Turning a knob has to raise and lower a welding torch by 1.25 mm a turn, and the torch must stay where it is left. All heights are from the top face of an 85 mm long slide, in mm. Above it is a 12 mm end block, with a recess 16 wide and 4.5 deep in its underside and a plain bush of 8 mm bore, whose 15 mm flange takes the thrust at 3.5. The knob has an 8 mm bore 17 deep, starts at 12.6 over a shim, and has an M4 set screw at 17.1. Below, a 48 mm long saddle travels between the end block and a plate at the slide's far end, with an M8 bronze nut, 16 long, at its middle. The load is 30 N, or about 600 N if the knob is forced on a stop. 400 a year, in dust.

M8 coarse gives the 1.25 mm a turn. Its lead angle is 3.2 degrees, far below the friction angle, so the torch can't sink and no lock is needed.

The screw is turned in one piece from free-cutting steel, 101.5 mm long. A collar, 13 x 3 mm, bears up against the bush's flange and carries the slide's weight. It lies wholly in the end block's recess, 0.5 mm inside the face, so the saddle stops on the block and not on the collar.

The thread ends 73 mm down. At the far stop the nut reaches 24 - 8 = 16 mm short of the slide's end, at 69, so it is always fully engaged.

Above the collar the shank is 7.96 mm, to run in the bush. A flat notch 1 mm deep takes the knob's set screw. The notch's upper wall stands right at the screw's edge, so the knob can't be pulled off while the screw is in.

The model, in CadQuery:

```python
"""Lift screw."""

import cadquery as cq

RUN = 0.04  # play of a running fit, off the shaft
LEAD_IN = 0.5
END_PLAY = 0.1
LIFT_L = 85
BLOCK_T = 12
THRUST_ROOM = (16, 4.5)
SCREW_M, SCREW_COLLAR, SCREW_STUB, SCREW_FLAT, SCREW_SPARE = 8, (13, 3), 16, (7, 5.556), 12
SCREW_BUSH, SHIM = (8, 10, 7.5, 15), 0.5
KNOB_SCREW_Z = 4.5

COLLAR_TOP = THRUST_ROOM[1] - 1  # against the flange of the bush
SCREW_TOP = BLOCK_T + SHIM + SCREW_STUB
NOTCH_Z = BLOCK_T + SHIM + END_PLAY + KNOB_SCREW_Z + 2 - SCREW_FLAT[1] / 2  # the notch's outer wall keeps the knob's set screw from pulling off


def lead_screw_blank(length):
    collar_bottom = COLLAR_TOP - SCREW_COLLAR[1]
    return (
        cq.Workplane("XY", origin=(0, 0, SCREW_SPARE - length))
        .circle(SCREW_M / 2)
        .extrude(collar_bottom - (SCREW_SPARE - length))
        .faces(">Z")
        .workplane()
        .circle(SCREW_COLLAR[0] / 2)
        .extrude(SCREW_COLLAR[1])
        .faces(">Z")
        .workplane()
        .circle((SCREW_BUSH[0] - RUN) / 2)
        .extrude(SCREW_TOP - COLLAR_TOP)
        .faces("<Z")
        .chamfer(1)
        .faces(">Z")
        .chamfer(LEAD_IN)
    )


length = LIFT_L

notch = cq.Workplane("XY", origin=(SCREW_FLAT[0] - SCREW_M / 2, 0, NOTCH_Z)).box(
    SCREW_M, 2 * SCREW_M, SCREW_FLAT[1], centered=(False, True, True)
)

result = lead_screw_blank(length).cut(notch)
```
